- Two on each river float, one a side at the stern; 200 a year. They turn the bow upstream in currents up to 2 m/s.
- They are also the float's rear feet on the bank: an instrument 12 mm below the hull's bottom must stay clear of the ground.
- Datum: rear stud. A second stud is 65 mm forward at the same height. Both are M5 hand knobs that screw into the hull's flat side, with washers 12 mm across.
- Hull: deck 26 mm above the studs, bottom 38 mm below.
- Packed, the fin lies forward against the same side on the same two studs, with nothing below the bottom. No tools.
- A knock must not swing the working fin up.
- Loads: 11 N from the current; 20 N sideways at the foot when the float is slid.
- Weed, grit, sun.

The foot must slide on grit and the plate must keep its shape in water, so I rout it from 4 mm black acetal. When the float is slid sideways, one fin leans on the hull, but the other is pushed outward and is held only at the studs, 90 mm above the foot. With 20 N there, bending is 1800 N mm on the 264 mm³ that the two holes leave, under 7 MPa, about a tenth of what acetal bears.

The fin is 110 mm long at the studs and reaches 90 mm below them, so 52 mm below the hull. A sweep of 33° lets weed slide off the leading edge.

Both studs pass through plain 5.5 mm holes, so a knock can't turn it. To pack it, the front knob comes out, the rear one is slackened by a turn, and the fin turns by 236° about it. A 5.2 mm slit in the trailing edge, on a 65 mm arc, then takes the front knob again. In that position the lowest edge is about 21 mm below the studs, above the hull's bottom.

Rounding the edges from both faces lets one shape serve port and starboard.

The model, in build123d:

```python
"""Fin. The front knob goes through the front hole when the fin is down, and through the slit when it is stowed."""

from math import radians, tan
from build123d import *

M5_CLEAR = 5.5
KNOB_PITCH = 65
FIN_T, FIN_TOP, FIN_DEEP, FIN_SWEEP = 4, 20, 90, 33
FIN_AFT, FIN_CHORD = 25, 110  # at the height of the knobs
FIN_NOSE_R, FIN_HEAD_R, FIN_HEEL_R, FIN_TIP_R, FIN_EDGE_R = 15, 16, 14, 10, 1
FIN_SLIT, FIN_STOW = 5.2, 236
FIN_HOLE = M5_CLEAR


def tand(angle):
    return tan(radians(angle))


FIN_CORNERS = [(x - z * tand(FIN_SWEEP), z) for x, z in ((FIN_AFT - FIN_CHORD, FIN_TOP), (FIN_AFT - FIN_CHORD, -FIN_DEEP), (FIN_AFT, -FIN_DEEP), (FIN_AFT, FIN_TOP))]


def fin_blank():
    """The origin is the pivot."""
    with BuildSketch() as blank:
        Polygon(*FIN_CORNERS, align=None)
        for corner, radius in zip(FIN_CORNERS, (FIN_NOSE_R, FIN_HEEL_R, FIN_TIP_R, FIN_HEAD_R)):
            fillet(blank.vertices().sort_by_distance(corner)[0], radius)
    return blank.sketch


def fin_slit():
    with BuildSketch() as slit:
        SlotArc(Edge.make_circle(KNOB_PITCH, start_angle=540 - FIN_STOW, end_angle=340), FIN_SLIT)
    return slit.sketch


FIN_HOLES = [(0, 0), (-KNOB_PITCH, 0)]

with BuildPart() as fin:
    extrude(fin_blank(), FIN_T / 2, both=True)
    fillet(fin.edges().filter_by(Plane.XY), FIN_EDGE_R)
    extrude(fin_slit(), FIN_T, both=True, mode=Mode.SUBTRACT)
    with Locations(FIN_HOLES):
        Hole(FIN_HOLE / 2)

result = fin.part
```
